In a robot vacuum, air leaves the dust bin through a slot and must turn down into a fan; this hood joins the two. Take the centre of the fan's inlet, on top of its PBT-GF30 lid, as the datum. The inlet is 36 mm across. The bin's slot, 60 mm wide and from 0.5 to 12.5 mm high, meets the hood through a foam gasket 51 mm in front. Leads cross 15.5 mm above the lid. The hood is joined to the lid for good and holds 1,200 Pa of suction. A tongue on the lid, 1 mm high and 1.2 mm thick, locates it from inside: it starts 39 mm in front and runs round the inlet, where it is 38.8 mm across its outside. With the bin out, its mouth lies open, and a 12 mm test finger must not get to the fan. Make 300,000 a year.

A hood open at the bottom, with the fan's lid as its floor, leaves a plain two-part mould. I make it in the lid's own PBT-GF30, so that the two weld.

Inside it is 13 mm high, 0.5 mm more than the slot at top and bottom, and the 2 mm roof brings it to 15 mm, just under the leads. The plan narrows from the 60 mm mouth to a round end 1.5 mm outside the inlet. Suction pulls the roof down with only about 4 N, and rounded edges stiffen it.

Seven bars across the mouth keep fingers out. They are 1.3 mm thick and 6 mm deep along the flow, at a pitch of 7.5 mm. The gaps are 6.2 to 6.5 mm between bars and 7 mm at most at the ends, and about 660 mm² stays open. The bars hang from the roof and end 0.2 mm above the lid, so they don't disturb the weld. The cheeks of the mouth lean 6°, so that the mould shuts there without scraping.

CAD program (build123d, mm):

```python
"""Intake duct, placed as in the robot: the centre of the fan's inlet, on top of its lid, is at (0, 99, 41), and the mouth looks to -y."""

import math
from build123d import *

SIDES = (1, -1)  # left, right
DRAFT = 0.6
SHUT_OFF = 6
THIN = 2
RIB_COVE = 0.8
OUTLET_X, OUTLET_Z, MOUTH = 30, (41, 54), 48
GRILLE_BARS, GRILLE_PITCH, GRILLE_BAR = 7, 7.5, (1.3, 6)  # keep fingers from the impeller when the bin is out
BLOWER = (0, 99)
INLET_D = 36


def polar(r, angle, centre=(0, 0)):
    return centre[0] + r * math.cos(math.radians(angle)), centre[1] + r * math.sin(math.radians(angle))


def bearing(a, b):
    return math.degrees(math.atan2(b[1] - a[1], b[0] - a[0]))


def rect(x0, x1, y0, y1, r=0):
    with BuildSketch() as sketch:
        with Locations(((x0 + x1) / 2, (y0 + y1) / 2)):
            Rectangle(abs(x1 - x0), abs(y1 - y0))
        if r:
            fillet(sketch.vertices(), r)
    return sketch.sketch


def tile(w, h, at=(0, 0), r=0):
    return rect(at[0] - w / 2, at[0] + w / 2, at[1] - h / 2, at[1] + h / 2, r)


def hull(*circles):
    """The outline round circles (centre, radius), listed anticlockwise."""
    pairs = list(zip(circles, circles[1:] + circles[:1]))
    ways = [bearing(a, b) - math.degrees(math.acos((ra - rb) / math.dist(a, b))) for (a, ra), (b, rb) in pairs]
    with BuildSketch() as sketch:
        with BuildLine():
            for ((a, ra), (b, rb)), before, way in zip(pairs, ways[-1:] + ways, ways):
                CenterArc(a, ra, before, (way - before) % 360)
                Line(polar(ra, way, a), polar(rb, way, b))
        make_face()
    return sketch.sketch


def prism(sketch, z0, z1, draft=DRAFT):
    """A sketch, or a list of them, at height z0, drawn to z1 and narrowing by the draft on the way."""
    solids = []
    for face in [f for one in (sketch if isinstance(sketch, list) else [sketch]) for f in one.faces()]:
        solid = Solid.extrude(Pos(0, 0, z0) * face, (0, 0, z1 - z0))
        if draft:
            sides = [f for f in solid.faces() if abs(f.normal_at().Z) < 0.5]
            solid = solid.draft(sides, Plane((0, 0, z0), z_dir=(0, 0, z1 - z0)), draft)
        solids.append(solid)
    return Part(solids)


def boss(sketch, z0, z1, draft=DRAFT):
    add(prism(sketch, z0, z1, draft))


def level_edges(part, z):
    return part.edges().filter_by(lambda edge: all(abs((edge @ t).Z - z) < 0.01 for t in (0, 0.3, 1)))


def inside_corners(part):
    """The edges at which two faces meet in a hollow corner, square or nearly so."""
    sides = {}
    for face in part.faces():
        for edge in face.edges():
            sides.setdefault(edge, []).append((face.normal_at(edge @ 0.5), edge % 0.5))
    return [edge for edge, ((one, along), *other) in sides.items() if other and one.cross(other[0][0]).dot(along) < -0.8]


def tub(sketch, z0, z1, r, draft=DRAFT):
    """A prism whose far end is rounded."""
    with BuildPart() as body:
        boss(sketch, z0, z1, draft)
        fillet(level_edges(body.part, z1), r)
    return body.part


def rooted(walls, z, r, way=1):
    """Walls that stand on (1) or hang from (-1) a level at z, with their roots and inside corners rounded."""
    floor = prism(tile(900, 900), z, z - 100 * way, 0)
    with BuildPart() as body:
        add(walls)
        add(floor)
        fillet(inside_corners(body.part), r)
        remove(floor)
    return body.part


def remove(*solids):
    add(list(solids), mode=Mode.SUBTRACT)


def intake_plan(more):
    x = OUTLET_X + more
    return hull((BLOWER, INLET_D / 2 + 1.5 + more), ((6 - x + more, 58), 6 + more), ((x - more - 6, 58), 6 + more)) + rect(-x, x, MOUTH - 2 * (more <= 0), 58)


z0, z1 = OUTLET_Z
with BuildPart() as duct:
    boss(intake_plan(THIN), z0, z1 + THIN)
    fillet(level_edges(duct.part, z1 + THIN).sort_by(Axis.Y)[1:], 1.5 * THIN)  # all but the mouth
    cheeks = prism([rect(s * (OUTLET_X + 0.1), s * 50, 0, MOUTH + 0.5) for s in SIDES], z0, z1, -SHUT_OFF)  # the mouth narrows upward
    remove(tub(intake_plan(0), z0, z1, THIN / 2) - cheeks)
    bars = [place * tile(*GRILLE_BAR, (0, MOUTH + 1 + GRILLE_BAR[1] / 2), 0.4) for place in GridLocations(GRILLE_PITCH, 0, GRILLE_BARS, 1)]
    add(rooted(prism(bars, z1, z0 + 0.2), z1, RIB_COVE, -1))

result = duct.part
```
